- This plug closes one end of a glass column and leads liquid between a line and the packed bed.
- Datum: the tube's end face, which is its stop. "In" is towards the bed.
- Tube: bore 25 ± 0.02 mm; mouth 26.1 mm, tapering to the bore 1.8 mm in.
- Filter disc: 23 × 2 mm, bed-side face 15 mm in, replaceable with a pick.
- Two O-rings, 21.95 × 1.78 mm, seal on the bore; no crevice may open beside the bed.
- Collar hooks leave a 30.8 mm opening, up to 1.5 mm out.
- Retaining cap: ceiling 12 mm out, 3 mm thick, with a 12.5 mm hole.
- Connection cap: seats 15.5 mm out; 5/16-24 UNF thread. A 5 mm ferrule on a 1.59 mm line seals 27.5 mm out.
- Load: 506 N outward, 663 N at proof. Pulled out by fingers.
- Open passage: 0.3 mL at most.
- Buffers at pH 2 to 12 and ethanol, 4 to 40 °C.
- 4,000 a year.

PTFE resists all the liquids and makes a soft sealing lip. It can't be injection moulded, so the plug is turned from rod, with every seal diameter cut in one chucking.

The lip is 25.25 mm across, 0.25 mm over the bore, and closes the gap beside the bed. Behind it, 22.2 mm grooves squeeze the O-rings by 21%. The thrust crosses these grooves at about 506 / 382 = 1.3 MPa.

The filter presses in behind a 0.2 mm barb, notched for the pick. Shallow channels behind it spread the flow.

The 30 mm head clears the hooks and fills the 12 mm up to the cap's ceiling. A groove 7 mm wide gives fingers a hold. An 11.5 mm boss passes through the cap and forms the connection cap's seat.

The passage is drilled from both ends, 2.6 mm and 1.5 mm, so neither drill goes past 10 diameters. The 1.5 mm end stops the line slipping in. Bore and channels hold 0.22 mL.

CAD program (build123d, mm):

```python
"""Endpiece. z = 0 is the face of its nose, 16.3 mm in from the tube's end face; z points outward."""

from math import degrees, radians, tan
from build123d import *

TUBE_L = 150
BED = 120
FRIT_D, FRIT_T, FRIT_PRESS = 23, 2, 0.1
FRIT_RELIEF, FRIT_LEAD, FRIT_LEAD_L = 0.1, 0.5, 0.25  # a side; the seat grips only at its floor and leaves the lip free
BARB, BARB_Z, NOTCH_W = 0.2, 1, 3  # the glass closes the barb to 0.33; a pick reaches the frit through the notch
LIP_L = BARB_Z + BARB + FRIT_RELIEF
NOSE_L = (TUBE_L - BED) / 2 + LIP_L
NOSE_D = 24.8
LAND_D, LAND_RAMP, LAND_END = 25.25, 0.5, 1  # first seal: a thin lip that pressure spreads, still 0.11 tight at 4 C
CORD = 1.78
GLAND_D, GLAND_W, GLANDS = 22.2, 2.4, (8, 12)  # 21% squeeze, 73% full
HEAD_D, HEAD_L, EDGE = 30, 12, 0.5
GRIP_D, GRIP_W, GRIP_RIM = 25, 7, 3  # finger groove to pull it by
BOSS_D, BOSS_L = 11.5, 3.5
STEM_D = 7.94
STEM_L = 12
STEM_CHAMFER = 0.7
INLET_D = 1.5
PASSAGE_D, PASSAGE_L = 2.6, 26  # wider than the inlet, so that a drill from the nose reaches it
CHANNEL_W, CHANNEL_DEPTH, SPOKES, CHANNEL_RADII = 1, 0.4, 6, (6, 10.3)  # flow spreader
RECESS_L = LIP_L + FRIT_T
HEAD_TOP = NOSE_L + HEAD_L
BOSS_TOP = HEAD_TOP + BOSS_L
STEM_TOP = BOSS_TOP + STEM_L
GRIP_FROM, GRIP_TO = HEAD_TOP - GRIP_RIM - GRIP_W, HEAD_TOP - GRIP_RIM
PASSAGE_Z = RECESS_L + PASSAGE_L
PASSAGE_TIP = PASSAGE_Z + PASSAGE_D / 2 / tan(radians(59))
NOTCH_R = (FRIT_D - CHANNEL_W) / 2
NOTCH_ANGLE = degrees(NOTCH_W / NOTCH_R)
ON_BASE = (Align.CENTER, Align.CENTER, Align.MIN)
NOSE = [(NOSE_D / 2, 0), (LAND_D / 2, LAND_RAMP), (LAND_D / 2, LAND_END), (NOSE_D / 2, LAND_END + LAND_RAMP),
        (NOSE_D / 2, NOSE_L), (HEAD_D / 2 - EDGE, NOSE_L), (HEAD_D / 2, NOSE_L + EDGE)]
STEM = [(HEAD_D / 2, HEAD_TOP - EDGE), (HEAD_D / 2 - EDGE, HEAD_TOP), (BOSS_D / 2, HEAD_TOP),
        (BOSS_D / 2, BOSS_TOP - EDGE), (BOSS_D / 2 - EDGE, BOSS_TOP), (STEM_D / 2, BOSS_TOP),
        (STEM_D / 2, STEM_TOP - STEM_CHAMFER), (STEM_D / 2 - STEM_CHAMFER, STEM_TOP)]
RECESS = [(FRIT_D / 2 + FRIT_LEAD, 0), (FRIT_D / 2 + FRIT_RELIEF, FRIT_LEAD_L), (FRIT_D / 2 - BARB, BARB_Z),
          (FRIT_D / 2 + FRIT_RELIEF, LIP_L), ((FRIT_D - FRIT_PRESS) / 2, RECESS_L)]
GRIP = [(HEAD_D / 2, GRIP_FROM - EDGE), (HEAD_D / 2 - EDGE, GRIP_FROM), (GRIP_D / 2, GRIP_FROM),
        (GRIP_D / 2, GRIP_TO), (HEAD_D / 2 - EDGE, GRIP_TO), (HEAD_D / 2, GRIP_TO + EDGE)]

with BuildPart() as endpiece:
    with BuildSketch(Plane.XZ):
        with BuildLine():
            Polyline((0, RECESS_L), *reversed(RECESS), *NOSE, *GRIP, *STEM, (0, STEM_TOP), close=True)
        make_face()
        with Locations(*[(GLAND_D / 2, z) for z in GLANDS]):
            Rectangle(CORD, GLAND_W, align=(Align.MIN, Align.CENTER), mode=Mode.SUBTRACT)
    revolve(axis=Axis.Z)
    # Channels behind the frit
    with BuildSketch(Plane.XY.offset(RECESS_L)):
        for radius in reversed(CHANNEL_RADII):
            Circle(radius + CHANNEL_W / 2)
            Circle(radius - CHANNEL_W / 2, mode=Mode.SUBTRACT)
        with PolarLocations(CHANNEL_RADII[-1] / 2, SPOKES):
            Rectangle(CHANNEL_RADII[-1], CHANNEL_W)
    extrude(amount=CHANNEL_DEPTH, mode=Mode.SUBTRACT)
    # Notch in the barb
    with BuildSketch():
        SlotArc(CenterArc((0, 0), NOTCH_R, -NOTCH_ANGLE / 2, NOTCH_ANGLE, mode=Mode.PRIVATE), CHANNEL_W)
    extrude(amount=RECESS_L / 2, mode=Mode.SUBTRACT)
    # The passage, ending in the drill's point, and the inlet in the stem's tip
    with BuildSketch(Plane.XZ):
        with BuildLine():
            Polyline((0, 0), (PASSAGE_D / 2, 0), (PASSAGE_D / 2, PASSAGE_Z), (0, PASSAGE_TIP), close=True)
        make_face()
    revolve(axis=Axis.Z, mode=Mode.SUBTRACT)
    Cylinder(INLET_D / 2, STEM_TOP, align=ON_BASE, mode=Mode.SUBTRACT)

result = endpiece.part
```
